- Ties the lower guide blocks of a carriage to its upright plate, under a cross beam. Number: 2 per machine, 24 a year.
- Datum: midway between the two blocks, on the rail's axis; x runs along the rail.
- Blocks: 77.5 × 44 mm, middles at x = ±40, each with four M5 threads, 6 mm deep, at 36 × 32 mm.
- The upright plate is 15 mm thick and parallel to the rail, with its middle 85.5 mm to the side. Its lower edge is level with the blocks' faces, runs from x = -140 to +80, and can be tapped.
- A post's buffer stops the carriage at its -x end. Each millimetre beyond the block there costs working reach.
- A head of about 50 kg hangs outside the beam and loads this joint with about 1.2 kN across the rail.

Reach decides the length. The blocks end at x = ±78.75 mm, so the plate ends at ±80 mm, although the upright plate runs on to -140.

It is 121 mm wide: from the outer face of the upright plate, across the rail, to 6 mm past the blocks. Eight M5 screws hold the blocks and four M6 screws go up into the upright plate's edge, so the 1.2 kN comes to 150 N on each M5 and 300 N on each M6.

A thickness of 12 mm lets the M5 heads sink in fully. The counterbores are 5 mm deep and leave 7 mm under the heads, and an M5 × 12 screw then enters the block by 5 of its 6 mm. The M6 heads stay on the surface.

6061-T6 keeps the moving mass down, and at this number it is milled from plate in two set-ups.

The part in OpenSCAD (millimetres):

```openscad
/*
Under plate, drawn upside down: z points down from the beam's underside, and the blocks' faces lie at z = 38.
The brief's datum, midway between the blocks on the rail's axis, is at x = 30, y = 40. Short toward -x, for the carriage's reach.
*/

$fn = 96;
eps = 0.01;

M5_CLEARANCE = 5.5;
M6_CLEARANCE = 6.6;
M5_COUNTERBORE = 9.5;

GUIDE_HEIGHT = 30;
GUIDE_ALONG = 36;  // the block's tapped holes
GUIDE_ACROSS = 32;
BLOCK_SEAT = 7;
STRIP_T = 8;
RIDE = STRIP_T + GUIDE_HEIGHT;  // from a beam's face to the plate that rides on it
BEAM_W = 80;
CARRIAGE_HALF = 110;
TOP_T = 12;
SIDE_T = 15;
TOP_INNER = 68;
UNDER_BLOCKS_X = [-10, 70];
UNDER_TOP_X = [-50, CARRIAGE_HALF];
SIDE_OUT = -RIDE - SIDE_T;
CORNER_R = 2;

function pair(half, middle = 0) = [middle - half, middle + half];

function block_holes_x(blocks) = [for (middle = blocks) each pair(GUIDE_ALONG / 2, middle)];

module clearance(d, length) {
    translate([0, 0, -length])
        cylinder(d = d, h = length + eps);
}

module top_block_bolts(blocks) {
    for (x = block_holes_x(blocks), y = pair(GUIDE_ACROSS / 2, BEAM_W / 2))
        translate([x, y, RIDE + BLOCK_SEAT]) {
            clearance(M5_CLEARANCE, 12);
            cylinder(d = M5_COUNTERBORE, h = 40);
        }
}

module top_edge_bolts(ends) {
    for (x = [ends[0] + 12, ends[0] + 42, ends[1] - 42, ends[1] - 12])
        translate([x, -RIDE - SIDE_T / 2, RIDE + TOP_T])
            clearance(M6_CLEARANCE, 25);
}

module oblong(us, vs, radius) {
    offset(r = radius)
        offset(delta = -radius)
            translate([us[0], vs[0]])
                square([us[1] - us[0], vs[1] - vs[0]]);
}

difference() {
    translate([0, 0, RIDE])
        linear_extrude(TOP_T)
            oblong(UNDER_TOP_X, [SIDE_OUT, TOP_INNER], CORNER_R);
    top_block_bolts(UNDER_BLOCKS_X);
    top_edge_bolts(UNDER_TOP_X);
}
```
